An angle sensor on a circuit board reads a disc magnet, 6 x 2.5 mm, that has to turn with a servo's output shaft, and one part must carry the magnet and also clamp the shaft's bearing. Taking the bearing's lower face as datum, the shaft ends 0.5 mm above it with an M5 thread 8.5 mm deep, the inner ring is 8 mm inside and 12.1 mm outside, and the magnet's free face belongs 20.8 mm below. A 490 N pull on the shaft reaches the inner ring through this part, a circlip's lugs leave 14.6 mm of free width just under the bearing, and 12,000 are needed a year.

Steel round the magnet would draw off its field, so the holder is of aluminium, turned from 6061-T6 hexagon bar. The bar's own 10 mm flats, kept over 5 mm of length, take the spanner and save a milling step.

The hexagon's upper face is turned to 10.6 mm across, so it presses on the inner ring and on nothing else. Its corners stay within 11.6 mm and clear the circlip.

An M5 stem, 7.5 mm long, draws the shaft down on the ring. Its weakest section is the 3.8 mm relief under the thread: 490 / 11.3 = 43 MPa from the pull, which leaves 6061-T6 ample strength for the tightening.

Below the hexagon the body is 7.8 mm across. The pocket is 6.1 mm wide for a film of glue and 2.5 mm deep, so the magnet ends flush, 20.8 mm from the bearing.

The part in FreeCAD (millimetres):

```python
"""Magnet holder, stem up: z = 0 is the magnet's free face, and the bearing's lower face lies at z = HOLDER_L, 20.8."""

import math

import FreeCAD as App
import Part
from FreeCAD import Vector

LOWER_T = 7
LOWER_DEPTH = 4
STEM_THREAD = 5
STEM_L = 7.5
STEM_RELIEF_D, STEM_RELIEF_L = 3.8, 1.6
HOLDER_D, HOLDER_HEX, HEX_L, HEX_FACE_D = 7.8, 10, 5, 10.6
MAGNET_D = 6
DISC_T = 2.5
GLUE_GAP = 0.1
BOTTOM_H, MIDDLE_H = 7.5, 32  # heights of the case's bottom cover and middle part, without their lips
LIP_H = 3
EDGE = 0.3
SMALL_EDGE = 0.2
DECK_H = MIDDLE_H + LIP_H
BOARD_Z = 7.3
BOARD_T = 1.6
MAGNET_LIFT = 1.8  # over the board: 0.8 or 0.9 of chip, and the rest air
BOARD_TOP = BOARD_Z + BOARD_T
MAGNET_Z = BOARD_TOP + MAGNET_LIFT
LOWER_SEAT_H = DECK_H - LOWER_DEPTH
LOWER_Z = BOTTOM_H + LOWER_SEAT_H - LOWER_T
HOLDER_L = LOWER_Z - MAGNET_Z


def turned(outline):
    """A half section of (diameter, z) corners, to revolve about z."""
    points = [Vector(0, d / 2, z) for d, z in outline]
    return Part.Face(Part.makePolygon(points + points[:1]))


def holder_outline():
    """From the magnet's end over the hexagon, whose corners are turned off at each face, to the threaded stem."""
    e, low, corners = SMALL_EDGE, HOLDER_L - HEX_L, HEX_FACE_D + 4 * EDGE
    relief, top, lead = HOLDER_L + STEM_RELIEF_L, HOLDER_L + STEM_L, (STEM_THREAD - STEM_RELIEF_D) / 2
    return [(HOLDER_D - 2 * e, 0), (HOLDER_D, e), (HOLDER_D, low), (HEX_FACE_D, low), (corners, low + 2 * EDGE),
            (corners, HOLDER_L - 2 * EDGE), (HEX_FACE_D, HOLDER_L), (STEM_RELIEF_D, HOLDER_L), (STEM_RELIEF_D, relief),
            (STEM_THREAD, relief), (STEM_THREAD, top - lead), (STEM_RELIEF_D, top)]


section = turned([(0, 0), *holder_outline(), (0, HOLDER_L + STEM_L)])
holder = section.revolve(Vector(0, 0, 0), Vector(0, 0, 1), 360)

hex_r = HOLDER_HEX / 2 / math.cos(math.radians(30))
hex_points = [Vector(hex_r * math.cos(math.radians(60 * i)), hex_r * math.sin(math.radians(60 * i)), 0)
              for i in range(6)]
hexagon = Part.Face(Part.makePolygon(hex_points + hex_points[:1]))
holder = holder.common(hexagon.extrude(Vector(0, 0, HOLDER_L + STEM_L)))
holder = holder.cut(Part.makeCylinder((MAGNET_D + GLUE_GAP) / 2, DISC_T))

result = holder.removeSplitter()
Part.show(result)
```
